Stiffener for the foot of a leg in a welded robot stand.

- The leg is a 140 mm square tube on a 25 mm floor plate. Its inner face leans 7° over the gusset, so the corner to be filled measures 83°.
- The gusset stands on the leg's middle plane and is welded to leg and floor plate.
- Worst load: when the robot runs into its end stop, the leg's foot bends with about 6 kN m in the gusset's plane, either way.
- The welds must be able to run round the ends of the gusset.
- The stand is hosed down.
- Needed: 1,000 a year.

A flat plate in the corner's own plane is the shortest way to lead the leg's bending into the floor plate. I cut it by laser from 10 mm S235, which welds readily to the tube.

It runs 100 mm along the floor and 185 mm up the leg. If it took the whole 6 kN m, the middle of its foot would work on a lever of 55 + 70 = 125 mm to the leg's axis. That is 48 kN, or 53 MPa over its 10 × 90 mm foot.

The upright edge follows the leg: at 185 mm it has moved 23 mm inward, so the gap to be welded is even. Both tips end in blunt edges of 8 mm, because a sharp point would melt away and leave no room to carry the weld round.

The leg's own weld to the floor plate passes the inner corner, and would hold a sharp one off both faces. A bead as thick as the tube's 6 mm wall reaches 8 mm along each face, so I cut the corner off by 10 mm. The gusset then seats on a leg that is already welded down, with 1.5 mm between its cut corner and such a bead. Its own welds are carried across this gap from both sides and close it, so that no hole is left for water.

The part in build123d (millimetres):

```python
"""Front gusset."""

import math
from types import SimpleNamespace as Sizes
from build123d import *

CUT = Mode.SUBTRACT
STAND = Sizes(top=(1110, 900, 25), floor=(1480, 1240, 25), window=(770, 460), anchors=[(x, y) for y in (-560, 560) for x in (-660, -220, 220, 660)],
              leg=(140, 6), splay=7, leg_x=468, leg_y=360, pin_d=16, pad=(96, 180, 5), pad_r=444,
              beam=(120, 160, 5), tie=(100, 160, 5), gusset_t=10, knee=(205, 185), front=(100, 185), rear=(160, 320),
              duct=(50, 80, 2), duct_top=1160, duct_run=280, stay=(5, 40, 130), stays=(330, 690))


def grid(a, b, centre=(0, 0)):
    return [(centre[0] + i * a / 2, centre[1] + j * b / 2) for i, j in ((-1, -1), (1, -1), (1, 1), (-1, 1))]


def oblong(a, b, r=0, centre=(0, 0)):
    return [(*p, r) for p in grid(a, b, centre)]


def outline(plane, corners):
    """A face inside the corners (x, y) or (x, y, radius), looking along the plane's normal."""
    points, path = [Vector(*c[:2]) for c in corners], []
    for k, corner in enumerate(corners):
        p, r = points[k], corner[2] if len(corner) > 2 else 0
        a, b = (points[k - 1] - p).normalized(), (points[(k + 1) % len(points)] - p).normalized()
        half = math.radians(a.get_angle(b)) / 2
        path.append([p + a * (r / math.tan(half)), p + (a + b).normalized() * (r / math.sin(half) - r), p + b * (r / math.tan(half))] if r else [p])
    edges = []
    for here, there in zip(path, path[1:] + path[:1]):
        if len(here) == 3:
            edges.append(Edge.make_three_point_arc(*here))
        if (here[-1] - there[0]).length > 1e-6:
            edges.append(Edge.make_line(here[-1], there[0]))
    face = Face(Wire(edges))
    return plane * (face if face.normal_at().Z > 0 else -face)


def band(bore, d, z0, z1):
    """The profile of a plain ring or disc."""
    return [(bore / 2, z0), (d / 2, z0), (d / 2, z1), (bore / 2, z1)]


POINT = math.tan(math.radians(31)) / 2  # length of a 118 degree drill's point, in diameters


def cutter(cut):
    """The half section of what a feature takes away."""
    r, top = cut.d / 2, cut.over + 0.5 if cut.over else 0
    if cut.kind == "facing":
        return band(0, cut.d, 0, 30)
    if cut.kind != "holes":
        return [(0, -cut.depth), (r, -cut.depth), *([(r, -cut.lead), (r + cut.lead, 0)] if cut.lead else [(r, top)]), (0, top)]
    wide, deep = cut.sink or ((cut.tap, cut.thread) if cut.tap else (cut.d, 0))
    step = [(r, -deep), (wide / 2, -deep)] if deep else []
    return [(0, -cut.depth - POINT * cut.d), (r, -cut.depth), *step, (wide / 2, top), (0, top)]


def machine(cuts):
    """Cuts a list of features into the piece that is being built."""
    tools = [(cut, Solid.extrude(outline(Plane.XY, oblong(*cut.d, 10)), (0, 0, 30)) if isinstance(cut.d, tuple)
              else Solid.revolve(outline(Plane.XZ, cutter(cut)), 360, Axis.Z)) for cut in cuts]
    add([cut.plane * Pos(*point) * tool for cut, tool in tools for point in (cut.points if cut.kind == "holes" else CENTRE)], mode=CUT)


CENTRE = [(0, 0)]


def flat(corners, t, rounds=(), windows=(), cuts=()):
    """A cut blank: its outline (or diameter), round holes (diameter, places), windows, and what is drilled afterwards."""
    return Sizes(corners=corners, t=t, rounds=rounds, windows=windows, cuts=cuts)


def blank_face(blank):
    with BuildSketch(mode=Mode.PRIVATE) as s:
        add(outline(Plane.XY, blank.corners)) if isinstance(blank.corners, list) else Circle(blank.corners / 2)
        for d, places in blank.rounds:
            with Locations(*places):
                Circle(d / 2, mode=CUT)
        for window in blank.windows:
            add(outline(Plane.XY, window), mode=CUT)
    return s.sketch.face()


SPLAY = math.tan(math.radians(STAND.splay))


SNIP = 10  # taken off the inner corner along both edges, to clear the leg's own weld


def gusset(run, rise):
    """The origin, where its corner is cut off, lies where the leg's inner face meets the floor plate; X runs toward the leg, Y up."""
    snip = math.copysign(SNIP, rise)
    return flat([(-SNIP, 0), (-run, 0), (-run, math.copysign(8, rise)), (-rise * SPLAY - 8, rise), (-rise * SPLAY, rise), (-snip * SPLAY, snip)],
                STAND.gusset_t)


FRONT_GUSSET = gusset(*STAND.front)
blank = FRONT_GUSSET

with BuildPart() as p:
    extrude(blank_face(blank), blank.t)
    if blank.cuts:
        machine(blank.cuts)

result = p.part
```
